A long air cylinder lies just above the floor and moves a pallet car. Its front end needs a support, and the same part should hold the car's two end stops.

Heights are from the floor. The cylinder's axis is at 130. Its round nose is 45 in diameter, with four M8 threads around it on a 56.5 mm square. The stops are shock absorbers with an M20 x 1.5 body, one facing each way, and they must meet car beams whose centres are at 205. Your part stands on an anchored plate, 70 wide across the cylinder, whose top is at 10. Stay below 300, where the car's drive passes. Each absorber takes 46 J in 20 mm; allow 3 kN at its peak. Dry, dusty hall, 20 a year.

Everything here lies along one direction, so a single upright plate can hold it all. I laser-cut it from 15 mm S235, 110 wide and 220 high, and weld its foot to the anchored plate.

The stop force sizes it. 3 kN acts 195 mm above the weld, which is 585 N m. Only 70 mm of the foot stands on the anchored plate. Its section modulus there is 70 x 15² / 6 = 2,625 mm³, so it bears 223 MPa, just under the yield of 235, without counting on the cylinder, which braces it.

A 46 mm hole locates the nose, with four 9 mm holes for M8 screws around it. The absorbers screw into two M20 x 1.5 threads, 30 mm to each side of the middle and 75 above the cylinder's axis. Side by side, they can point opposite ways without meeting. The 15 mm of thread also lets each one be set to the end of the stroke.

CAD program (FreeCAD, mm):

```python
"""Cylinder stand."""

import FreeCAD as App
import Part
from FreeCAD import Vector

NOSE = (45, 29)
CAR_BAR_Z = 205
ANCHOR_PLATE = (120, 70, 10)
TOW_Z = 130
STAND_W = 110
STAND_T = 15
TIE_RODS = 56.5
BUFFER_X = 30


def corners(width, height):
    return [(x * width / 2, y * height / 2) for x in (-1, 1) for y in (-1, 1)]


def plate(along_x, along_y, thickness, holes=()):
    """A plate about z = 0. A side is a length about the origin, or (from, to). holes: (d, points)."""
    (x0, x1), (y0, y1) = (side if isinstance(side, tuple) else (-side / 2, side / 2) for side in (along_x, along_y))
    piece = Part.makeBox(x1 - x0, y1 - y0, thickness, Vector(x0, y0, -thickness / 2))
    drills = [Part.makeCylinder(d / 2, thickness + 2, Vector(x, y, -thickness / 2 - 1))
              for d, points in holes for x, y in points]
    return piece.cut(drills) if drills else piece


def make_cylinder_stand():
    """Carries the cylinder's nose and both shock absorbers, M20 x 1.5. The origin is on the cylinder's axis, 130 above the floor, and y points up."""
    up = CAR_BAR_Z - TOW_Z
    return plate(STAND_W, (ANCHOR_PLATE[2] - TOW_Z, up + 25), STAND_T,
                 holes=[(NOSE[0] + 1, [(0, 0)]), (9, corners(TIE_RODS, TIE_RODS)), (20, [(-BUFFER_X, up), (BUFFER_X, up)])])


result = make_cylinder_stand()
Part.show(result)
```
